- Sets how deep a bevel gear meshes in a robot's wrist, by holding it off a shoulder on its shaft.
- Datum: that shoulder, 10 mm across, on an 8 mm shaft.
- The gear's back, 24 mm across, must stand 8 mm from it. Castings vary, so the fitter has to be able to correct the distance to within 0.05 mm at assembly.
- A key, 3 mm wide and reaching 5.2 mm from the shaft's axis, starts 1 mm past the shoulder and runs on into the gear.
- The gear pushes toward the shoulder with up to 70 N, at 5,020 rpm.
- Fixed parts are 1 mm behind the shoulder; all round, 40 mm across is free.
- In grease. 400 a year.

A short steel sleeve does this, with its length as the adjustment. The fitter laps an end until the gears mesh correctly. Lapping only shortens it, so a sleeve made at the nominal 8 mm couldn't correct a wrist whose gear has to stand further off. It is therefore made 8.3 mm long, which leaves 0.3 mm for lapping: a nominal wrist takes all of that, and one whose gear stands further off takes less.

C45 laps evenly and doesn't bruise. The contact on the 10 mm shoulder is narrow, about 14 mm² after the chamfers and the keyway, so 70 N makes some 5 MPa. The outside is 16 mm: wide enough to back the gear's hub squarely, and, at nearly twice the length, to lap by hand without rocking.

The bore is 8.1 mm, so it slides on freely and the faces alone locate the gear. The key passes through nearly its whole length, so a keyway is broached right through, reaching 5.5 mm from the axis. It is turned, drilled and parted off bar, with 0.2 mm chamfers to keep burrs off the faces. Lapping 0.3 mm off one end takes its chamfers away, so the fitter breaks those edges again with a stone and wipes the sleeve clean before it goes in.

The part in FreeCAD (millimetres):

```python
"""Mitre spacer. Sets the mitre gear's distance from the shoulder of the reducer's input shaft; an end is lapped at assembly.
Drawn as made, from the gear's back, at z = 0, toward the shoulder, with its stock for lapping still on. Both ends are alike."""

import FreeCAD as App
import Part
from FreeCAD import Vector

GAP = 0.1
KEYS = {8: dict(wide=3, out=1.2)}  # DIN 6885, by the shaft's diameter; 3 wide on 8, as servo motors have it
WRIST_UNIT = dict(flange=8, boss=2)
WRIST_SHOULDER = WRIST_UNIT["flange"] + WRIST_UNIT["boss"] + 1  # of the input shaft
OUTER_BEARING = (8, 22, 7)
MITRE = dict(back=37, bore=8)
J6_FACE = 56


def keyway_to(shaft):
    """How far from the axis a hub's keyway reaches."""
    return shaft / 2 + KEYS[shaft]["out"] + 0.3


def keyway(shaft, low, high):
    wide = KEYS[shaft]["wide"]
    return Part.makeBox(keyway_to(shaft), wide, high - low, Vector(0, -wide / 2, low))


SPACER = (OUTER_BEARING[0] + GAP, 11, 4)  # bore, outside and length of a smaller spacer; this one takes only its bore
LAPPING = 0.3  # stock on the length, since lapping only shortens it
MITRE_SPACER_LONG = J6_FACE - WRIST_SHOULDER - MITRE["back"] + LAPPING

part = Part.makeCylinder(8, MITRE_SPACER_LONG).cut(Part.makeCylinder(SPACER[0] / 2, MITRE_SPACER_LONG))
part = part.makeChamfer(0.2, [e for e in part.Edges if isinstance(e.Curve, Part.Circle)])
part = part.cut(keyway(MITRE["bore"], 0, MITRE_SPACER_LONG))

result = part
Part.show(result)
```
